Keep rain off a small switch in a connector's handle, and push its button back up. Height 0 is the top of the circuit board; the switch is at the centre.

The switch body is 6 × 6 mm, its feet span 9 mm, and its plunger reaches height 5. Over the board, the handle's shell ends in a flat frame at height 2.25: 26 × 30 mm outside, 23.2 × 27.2 mm inside. The button comes down through that frame on a 2.5 mm stem, with a shoulder 3.8 mm across. The shoulder stands at height 9.5 at rest and at 8.2 when fully pressed. At the end of its stroke the button's rim, between 15.4 × 19.4 and 22 × 26 mm, should land on something soft at height 3. Use is daily, from −25 to +40 °C. We need 20,000 a year.

Silicone stays supple at −25 °C, which a return spring and a seal both need. Pressed in two plates, one piece does both jobs.

The base is a mat of 27 × 31 mm, 3 mm thick. The frame presses its border down to 2.25 mm, a 25% squeeze that seals shell to board. Inside the frame the mat keeps its full 3 mm, and there the button's rim lands.

Over the switch stands a dome, 14.4 mm across outside and 12 mm inside, so the 9 mm feet fit. It is 9.9 mm high: the shoulder at 9.5 preloads it by 0.4 mm and bends it by 1.7 mm at full stroke. The top is only 0.6 mm thick, half the side wall, so it flexes like a diaphragm. Its 2.1 mm hole is stretched over the 2.5 mm stem and travels with it, so nothing slides on the sealing edge. The return force is still to be measured.

CAD program (CadQuery, mm):

```python
"""Button seal."""

import cadquery as cq

BUTTON_L = 19
BUTTON_W = 23
BUTTON_R = 5
MAT_T = 3
DOME_H = 9.9

mat = cq.Sketch().rect(BUTTON_L + 8, BUTTON_W + 8).vertices().fillet(BUTTON_R + 4)
dome = cq.Workplane("XY").circle(14.4 / 2).extrude(DOME_H, taper=1)
cavity = cq.Workplane("XY").circle(12 / 2).extrude(DOME_H - 0.6, taper=1)

result = (
    cq.Workplane("XY")
    .placeSketch(mat)
    .extrude(MAT_T, taper=1)
    .union(dome)
    .cut(cavity)
    .faces(">Z")
    .workplane(origin=(0, 0, 0))
    .hole(2 * 1.05)
)
```
